- Soft sealing face of a vacuum gripper for cartons.
- It lies on a flat plate of 160 × 250 mm. Datum: the plate's centre.
- The plate has 28 suction holes of 10 mm, in a grid of 4 × 7 at 32 mm pitch. Behind each hole a restrictor of 1.5 mm bore limits the leak where the carton does not seal.
- Six M5 screw heads lie in the plate at ±72 across and at 0 and ±85 lengthwise. A key must reach them with the pad in place.
- Carton tops measure at least 200 × 300 mm and may be bowed or taped.
- Pull: 300 N at 0.6 bar of vacuum.
- Cardboard dust, 5 to 40 °C. The pad wears and is renewed.
- 1,500 a year for new grippers.

The plate's own 10 mm holes would hold only 28 × 78.5 mm² × 0.06 MPa = 132 N. The pad widens each to a cell of 24 mm. That makes 760 N with all cells covered, and 12 sealed cells are enough for 300 N as long as the vacuum stays at 0.6 bar. Each open cell then leaks about 17 l/min through its restrictor, so 16 open ones leak about 270 l/min. The ejector's suction flow at 0.6 bar decides how many may stay open, and must be checked before anyone counts on so few sealed cells. Between cells 8 mm of foam remain as the seal, and 17 mm or more along most of the edge.

Closed-cell foam is needed, since air would leak through an open one. At 20 mm thick it settles over tape and bowed lids.

Six notches, 14 mm wide and 12 mm deep, open the long edges over the screws. They stay 8 mm clear of the nearest cells, so these still seal. The pad is cut from flat sheet along its outline. A steel-rule die would squash foam this thick and leave the cells' walls hollow. A worn pad is peeled off and a new one glued on.

CAD program (CadQuery, mm):

```python
"""Foam pad."""

import math
import cadquery as cq

GRIP_W = 160
GRIP_L = 250
FOAM_T = 20
FOAM_HOLE = 24  # 28 of them hold 760 N at 0.6 bar of vacuum
SUCTION = [(32 * i - 48, 32 * k - 96) for i in range(4) for k in range(7)]
PAD_SCREWS = [(x, y) for x in (-72, 72) for y in (-85, 0, 85)]

pad = (
    cq.Workplane("XY")
    .box(GRIP_W, GRIP_L, FOAM_T, centered=(True, True, False))
    .edges("|Z")
    .fillet(4)
    .faces(">Z")
    .workplane(origin=(0, 0, FOAM_T))
    .pushPoints(SUCTION)
    .hole(FOAM_HOLE)
    .faces(">Z")
    .workplane(origin=(0, 0, FOAM_T))
    .pushPoints([(math.copysign(GRIP_W / 2, x), y) for x, y in PAD_SCREWS])  # notches for the key of the pad screws
    .slot2D(24, 14)
    .cutBlind(-FOAM_T)
)

result = pad
```
